Design the swinging arm of a hand shear, 1,000 a year. Datum: pivot axis and the face towards the bed; x right, y up, in mm.

- Shaft: 30.05 diameter, pressed in; a 60 mm thrust washer bears 0.5 behind the datum face.
- Blade: 38 deep, 9.1 thick, cutting face 5.1 in front of datum. Edge radius 850 about (−152.6, 898.1), from (−5, 61) to (454.7, 303.4). M10 screws at (52.0, 92.7), (175.9, 134.8), (291.6, 195.8), (396.4, 274.2).
- Handle socket: mouth at (500, 390.5), rising 38 degrees, 38.1 diameter. Its slot is 15.35 wide and straight for 56.5, centred 11.5 behind datum; M8 cross screws 14 and 44 from the mouth.
- M20 stop screw at (73.4, −15.6); M10 spring-pin screw at (−42.5, 45), from behind.

Loads: 800 N at the grip, 822 from the pivot; 4.3 kN on the blade; 8.8 kN on the stop; 190 N sideways at the blade's far end. Offcuts need room at the blade's near end. The shear cuts mild steel sheet to 1.5 thick; the gap between the blades is set to 0.14 at the near end and 0.02 at the far end.

Side bending governs, because it opens the gap between the blades. I use 19 mm S355 plate; 12.7 mm would bend 3.4 times as far. Even so, the arm alone is too limber: it takes 200 N to bend the blade's far end 1 mm aside, so the 190 N there would open the gap from 0.02 to 0.97 mm, where 1.5 mm sheet wants a tenth of its thickness, 0.15 mm. The arm therefore has a track 40 mm wide, milled 0.5 mm deep across its back between the blade's far end and the socket, and left unpainted and greased. On this track a stiff guide bears over the outer two thirds of the cut. I ask the bed's designer for this guide: a steel bar 20 mm wide and 16 mm thick, its centre line running from (596, 116) up to (546, 266), carried from the bed's right-hand end, clear of the sheet. It is shimmed to stand 0.05 mm clear of the track, with a 1 mm lead-in at its top, where the arm arrives sprung back some 0.3 mm. The gap at the far end then stays near 0.07 mm; without the guide, the 0.97 mm stands. Plasma cutting gives the sabre outline cheaply, and only the working faces are machined.

The blade seat is milled 4 mm deep, which puts the cutting face 5.1 mm forward. It runs 5 mm past the blade's ends, one cutter radius, and its shoulder stands 0.5 mm clear, so the screws alone locate the blade. The arm's own edge stays 3 mm behind the cutting edge. A 16 mm round throat at the near end makes room for the offcut.

The tang is 32 mm wide and faced to 15.2 mm, leaving 0.15 mm play in the socket. A 62 mm spot face, 0.5 mm deep, gives the thrust washer a true seat around the 30 mm bore. The M20 stop hole sits in a lug of 21 mm radius, leaving 11 mm of metal around the thread.

CAD program (CadQuery, mm):

```python
"""Arm. The pivot at the origin, the front face on z = 0."""

from math import cos, degrees, radians, sin
import cadquery as cq

M6, M8, M10, M20 = 6, 8, 10, 20
CLEAR = {M6: 6.6, M8: 8.4, M10: 11}
ARM_T, ARM_BORE = 19.05, 30  # thick against the cut's side thrust: 200 N a mm at the toe
SPOT_D, SPOT_DEPTH = 62, 0.5  # thrust face
REBATE, REBATE_R = 4, 5  # the blade's seat runs one cutter radius past its ends
REBATE_PLAY = 0.5  # behind the blade, which its screws alone place and hold
HEEL_CENTRE, HEEL_R, HEEL_TOP, HEEL_END = cq.Vector(26.5, 72.5), 111, 117, 268
BACK_R = 1150
THROAT_D = 16  # room for the near end of the offcut
BELLY = 3  # the arm's edge stands back from the cutting edge
HANDLE = cq.Location((500, 390.5, 0), (0, 0, 38))  # the socket's mouth
TANG_L, TANG_W, SHOULDER = 55, 32, 6  # the tang lies inside the socket
TANG_T, TANG_STEP = 15.2, 1  # faced to thickness, from just short of the socket's mouth
TANG_HOLES = (14, 44)
GUIDE_AT, GUIDE_W, GUIDE_DEPTH = -30, 40, 0.5  # track on the back, for the bed's guide against the side thrust
EDGE_START, EDGE_R = cq.Vector(-5, 61), 850  # the upper edge is one arc, which a grinder can swing
HEEL_SLOPE, TOE_SLOPE = 10, 45.6
MID_SLOPE = (HEEL_SLOPE + TOE_SLOPE) / 2
UPPER_W = 38
UPPER_PITCH = 131
BLADE_SCREWS = (-1.5, -0.5, 0.5, 1.5)  # pitches from the middle
STOP_R, STOP_ANGLE, LUG_R, LUG_ARC = 75, -12, 21, (-88, 0, 63)
WIRE = 7.938
COIL_R = 29
ARM_LEG = 45
PIN_D = 19


def polar(r, angle):
    return cq.Vector(r * cos(radians(angle)), r * sin(radians(angle)))


def edge_point(slope, inset=0, further=0):
    """The point `inset` inside the cutting edge where this rises at `slope` degrees, or `further` mm along."""
    return EDGE_CENTRE + polar(EDGE_R - inset, slope - 90 + degrees(further / (EDGE_R - inset)))


def edge_arc(inset, over=0):
    return edge_point(HEEL_SLOPE, inset, -over), edge_point(MID_SLOPE, inset), edge_point(TOE_SLOPE, inset, over)


def band(outer, inner, over=0):
    """The strip between two arcs inside the cutting edge, `over` longer than the blade at each end."""
    low, high = edge_arc(outer, over), edge_arc(inner, over)
    return (
        cq.Workplane("XY")
        .moveTo(low[0].x, low[0].y)
        .threePointArc(low[1], low[2])
        .lineTo(high[2].x, high[2].y)
        .threePointArc(high[1], high[0])
        .close()
    )


def on_handle(u, v=0):
    return cq.Vector((HANDLE * cq.Location((u, v, 0))).toTuple()[0])


EDGE_CENTRE = EDGE_START + polar(EDGE_R, HEEL_SLOPE + 90)
UPPER_HOLES = [edge_point(MID_SLOPE, UPPER_W / 2, n * UPPER_PITCH) for n in BLADE_SCREWS]
STOP_AT = polar(STOP_R, STOP_ANGLE)
PIN_AT = cq.Vector(-COIL_R - (WIRE + PIN_D) / 2, ARM_LEG)


def arm_outline():
    belly = edge_arc(BELLY)
    throat = belly[0] - polar(THROAT_D / 2, HEEL_SLOPE + 90)
    lip = throat * 2 - belly[0]
    heel = [HEEL_CENTRE + polar(HEEL_R, a) for a in (HEEL_TOP, 180, HEEL_END)]
    lug = [STOP_AT + polar(LUG_R, a) for a in LUG_ARC]
    half = TANG_W / 2
    return (
        cq.Workplane("XY")
        .moveTo(belly[0].x, belly[0].y)
        .threePointArc(belly[1], belly[2])
        .polyline(
            [
                on_handle(-SHOULDER, -half - SHOULDER),
                on_handle(0, -half),
                on_handle(TANG_L, -half),
                on_handle(TANG_L, half),
                on_handle(0, half),
            ],
            includeCurrent=True,
        )
        .radiusArc(heel[0], BACK_R)
        .threePointArc(heel[1], heel[2])
        .lineTo(lug[0].x, lug[0].y)
        .threePointArc(lug[1], lug[2])
        .lineTo(lip.x, lip.y)
        .threePointArc(throat - polar(THROAT_D / 2, HEEL_SLOPE), belly[0])
        .close()
    )


rebate = (
    band(-REBATE_R, UPPER_W + REBATE_PLAY, REBATE_R)
    .extrude(-REBATE)
    .edges("|Z")
    .sort(lambda e: (e.Center() - EDGE_CENTRE).Length)[:2]
    .fillet(REBATE_R)
)

tang_face = (
    cq.Workplane(cq.Plane(HANDLE))
    .center(TANG_L / 2, 0)
    .rect(TANG_L + 2 * TANG_STEP, TANG_W + 2 * SHOULDER)
    .extrude(-(ARM_T - TANG_T))
)

guide_track = (
    cq.Workplane(cq.Plane(HANDLE * cq.Location((0, 0, -ARM_T))))
    .center(GUIDE_AT, 0)
    .rect(GUIDE_W, 3 * TANG_W)  # open at both edges of the arm
    .extrude(GUIDE_DEPTH)
)

arm = (
    arm_outline()
    .extrude(-ARM_T)
    .cut(rebate)
    .cut(tang_face)
    .cut(guide_track)
    .pushPoints([(0, 0)])
    .cboreHole(ARM_BORE, SPOT_D, SPOT_DEPTH)
    .pushPoints([*UPPER_HOLES, PIN_AT])
    .hole(M10)
    .pushPoints([STOP_AT])
    .hole(M20)
    .pushPoints([on_handle(u) for u in TANG_HOLES])
    .hole(CLEAR[M8])
)

result = arm
```
